On the flipper axle of a small robot this part holds a ring magnet for an angle sensor, and stops the axle from drifting toward one bearing. The bearing's flange is the datum. The magnet, 16 mm outside, 10 mm inside and 4 mm wide, must have its middle 19 mm from that face; the axle is a plain hardened round of 7.99 mm, pushed through from the side once this part is in the hull. It turns at up to 90 degrees a second, greased and inside the sealed hull, with 9 mm of radius free round the axle. Four hundred are needed each year.

The part is a spacer with a magnet seat, so I turn it from 6061-T6 in one setting. It is 20.9 mm long and ends 0.1 mm from the bearing's flange, which leaves the axle free but located.

The far 4 mm are turned to 9.95 mm for the magnet, which is glued on against the shoulder of the 14 mm body. That shoulder puts the magnet's middle at 19 mm without a jig. Under the magnet the wall is still 0.95 mm.

The bore of 8.05 mm lets the axle slide through late in assembly. The axle has no hole here, so an M2.5 set screw fixes the sleeve, 8.9 mm from the bearing end, where the wall gives it 3 mm of thread. Its grip on a hardened round is limited: a hard sideways blow could shift the sleeve, and the screw would need resetting.

CAD program (CadQuery, mm):

```python
"""Axle sleeve. Carries the ring magnet, and keeps the axle from drifting toward the bearing.
z runs along the axle toward that bearing, whose flange is at z = 33."""

import cadquery as cq

SHAFT_D = 8
THRUST_T = 1
AXLE_IN = 34
SENSOR_Y = 11
MAGNET_Y, MAGNET_B = SENSOR_Y + 3, 4

AXLE_THRUST = AXLE_IN - THRUST_T - 0.1  # where the sleeve ends, 0.1 short of the bearing's flange

start, seat = MAGNET_Y - MAGNET_B / 2, MAGNET_Y + MAGNET_B / 2
sleeve = (
    cq.Workplane("XY", origin=(0, 0, start))
    .circle(9.95 / 2)
    .extrude(seat - start)
    .faces(">Z")
    .workplane()
    .circle(14 / 2)
    .extrude(AXLE_THRUST - seat)
    .faces(">Z")
    .workplane()
    .hole(SHAFT_D + 0.05)
    .cut(cq.Workplane("XZ", origin=(0, 0, 24)).circle(2.5 / 2).extrude(8))
)

result = sleeve
```
